A pool cleaner runs on two of these, 100,000 a year. Positions are from the tyre's middle plane, outward positive. Two ball bearings, 24 mm across and 7 mm wide, carry the wheel, with their outer faces at -15 and +14.5 mm; the cleaner's body ends at -18 mm, and at -16.8 mm close round the axle.

A ten-tooth pinion of module 1, 12.96 mm across the tips, reaches in from the body to +2 mm. With its axis 74.15 mm from the wheel's it must drive the wheel forward at 15.8:1. Moved to 69.5 mm it must drive it backward at 12.9:1, and in between it must run free. A jam puts 253 N on a tooth.

The TPU tyre has a channel 21 mm wide with a floor of 89.3 mm radius, in which are 132 cross grooves, 1.2 mm deep and 2.6 mm wide at their floors; its lips reach in to 82.6 mm. A cover snaps on round the hub with three evenly spaced legs 7 mm wide; their inner faces stand at 16.4 mm radius, and their barbs point inward and catch at +9.3 mm. Water, sand, no grease.

Forward and backward drive need teeth on both sides of the pinion: a ring of 158 teeth facing inward and a gear of 129 facing outward. Their tips lie at 78.45 and 65.25 mm radius, which leaves 13.2 mm for a 12.96 mm pinion to run free between them.

Both gears rise from the same disc and open toward the body, so one core forms them without slides. Acetal lets them run wet and ungreased, and the whole wheel is one moulding.

Outside the rim, 44 ribs, 2.4 mm thick, lie in every third groove of the tyre and drive it. They reach 91.5 mm, 1 mm beyond the grooves' floors, so the tyre sits stretched and needs no glue. Ribs also hold the tyre out without a thick rim.

The hub has a press seat at each end with a shoulder between, and three notches for the cover's legs. The disc is 2.5 mm thick and dished by 3 mm.

The part in CadQuery (millimetres):

```python
"""Wheel."""

import math
import cadquery as cq

WALL = 2.5
DRAFT = 0.6  # degrees
GRIP = 0.04  # of a press fit, on each side
DISC_R, DISH_R, DISC_Z, DISH = 82.5, 62, 9, 3
RIM_R, RIM_Z = 83.5, -11
RIBS, RIB_R, RIB_W, RIB_Z = 44, 91.5, 2.4, 10.3
HUB_R, HUB_Z0, HUB_Z1 = 14.3, -15, 14.5
CONE_R, CONE_FOOT_R, CONE_Z = 17.5, 23, 12
BEARING_D = 24
BEARING_W = 7
LEGS = 3
LEG_R = 16.4
LEG_W = 7
WHEEL_MODULE = 1
RING_T = 158
INNER_T = 129
RING_TEETH, INNER_TEETH = (1.8, -0.55, 2.15), (0.75, -1.7, 1.35)  # outer and inner radius from the pitch circle, and the width on it: of a gap, of a tooth


def polar(radius, angle):
    return cq.Vector(radius * math.cos(math.radians(angle)), radius * math.sin(math.radians(angle)), 0)


def moved_in(points, inset):
    """The points of a counterclockwise outline whose sides are moved inward."""
    ways = [(b - a).normalized() for a, b in zip(points, points[1:] + points[:1])]
    return [p + (ways[k] - ways[k - 1]) * (inset / ways[k - 1].cross(ways[k]).z) for k, p in enumerate(points)]


def turned(corners):
    """A half section (radius, z) turned about z."""
    return cq.Workplane("XZ").polyline(corners).close().revolve(360, (0, 0, 0), (0, 1, 0))


def wheel_face(drop=0.0):
    """The wheel's outer face from the hub to the rim."""
    return [(r, z - drop) for r, z in ((CONE_R, CONE_Z), (CONE_FOOT_R, DISC_Z), (DISH_R, DISC_Z), (DISC_R, DISC_Z + DISH))]


def wheel_teeth(teeth, sizes, start, end):
    """Teeth so many that their flanks are flat, thick at the pitch circle; the draft thins them toward the end."""
    pitch, lean = WHEEL_MODULE * teeth / 2, math.tan(math.radians(20))
    tip, root, thick = pitch + sizes[0], pitch + sizes[1], sizes[2]

    def half(r):
        return math.degrees((thick / 2 - (r - pitch) * lean) / pitch)

    corners = [polar(r, 360 * k / teeth + side * half(r)) for k in range(teeth) for r, side in ((root, -1), (tip, -1), (tip, 1), (root, 1))]
    wide, narrow = ([p + cq.Vector(0, 0, z) for p in moved_in(corners, abs(z - start) * math.tan(math.radians(0.52)))] for z in (start, end))
    walls = [[wide[k - 1], wide[k], narrow[k], narrow[k - 1]] for k in range(len(corners))]
    faces = [cq.Face.makeFromWires(cq.Wire.makePolygon(points, close=True)) for points in (wide, narrow, *walls)]
    return cq.Workplane(obj=cq.Solid.makeSolid(cq.Shell.makeShell(faces)))


ring, inner = WHEEL_MODULE * RING_T / 2, WHEEL_MODULE * INNER_T / 2
seat, foot = BEARING_D / 2 - GRIP, DISC_Z - 0.6

# dished disc, hub and rim
wheel = turned([(seat - 1.2, CONE_Z), *wheel_face(), (DISC_R, RIB_Z), (RIM_R, RIB_Z), (RIM_R - 0.2, -RIB_Z), (DISC_R - 0.2, -RIB_Z), (DISC_R - 0.2, RIM_Z), (ring - 1.5, RIM_Z), (ring - 1.5, foot),
                *wheel_face(WALL)[2::-1], (seat - 1.2, CONE_Z - WALL)])
wheel = wheel.union(turned([(0, HUB_Z0), (HUB_R - 0.2, HUB_Z0), (HUB_R + 0.1, CONE_Z - 1), (HUB_R, HUB_Z1), (0, HUB_Z1)]))

# ribs that carry the tyre
ribs = (
    cq.Workplane("XY")
    .workplane(offset=-RIB_Z)
    .polarArray((DISC_R + RIB_R) / 2, 0, 360, RIBS)
    .rect(RIB_R - DISC_R + 2, RIB_W)
    .extrude(2 * RIB_Z, taper=0.52)
    .mirror("XY")
    .intersect(turned([(0, RIB_Z), (RIB_R, RIB_Z), (RIB_R, 3), (RIB_R - 0.15, -RIB_Z), (0, -RIB_Z)]))
)
wheel = wheel.union(ribs)

# two bearing seats with lead-ins, and the shoulder between them
wheel = wheel.cut(turned([(0, HUB_Z0), (seat + 0.4, HUB_Z0), (seat, HUB_Z0 + 0.4), (seat, HUB_Z0 + BEARING_W), (seat - 1, HUB_Z0 + BEARING_W), (seat - 1.2, HUB_Z1 - BEARING_W),
                          (seat, HUB_Z1 - BEARING_W), (seat, HUB_Z1 - 0.4), (seat + 0.4, HUB_Z1), (0, HUB_Z1)]))

# notches for the cover's legs
notch_r0, notch_r1 = LEG_R - 0.1, CONE_R + 2.5
notches = (
    cq.Workplane("XY")
    .workplane(offset=DISC_Z - 2)
    .polarArray((notch_r0 + notch_r1) / 2, 0, 360, LEGS)
    .rect(notch_r1 - notch_r0, LEG_W + 0.2)
    .extrude(HUB_Z1 - DISC_Z + 2)
)
wheel = wheel.cut(notches)

# ring gear for running forward, cut into the rim, and inner gear for reversing; both have a gap on x
rim_plane = cq.Workplane("XY", origin=(0, 0, RIM_Z))
ring_core = rim_plane.circle(ring - 2).extrude(foot - RIM_Z)
wheel = wheel.cut(wheel_teeth(RING_T, RING_TEETH, RIM_Z, foot).cut(ring_core))
inner_core = rim_plane.circle(inner - 4.2).extrude(foot - RIM_Z, taper=DRAFT)
inner_gear = wheel_teeth(INNER_T, INNER_TEETH, foot - 0.4, RIM_Z).rotate((0, 0, 0), (0, 0, 1), 180 / INNER_T)
wheel = wheel.union(inner_gear.cut(inner_core))

result = wheel
```
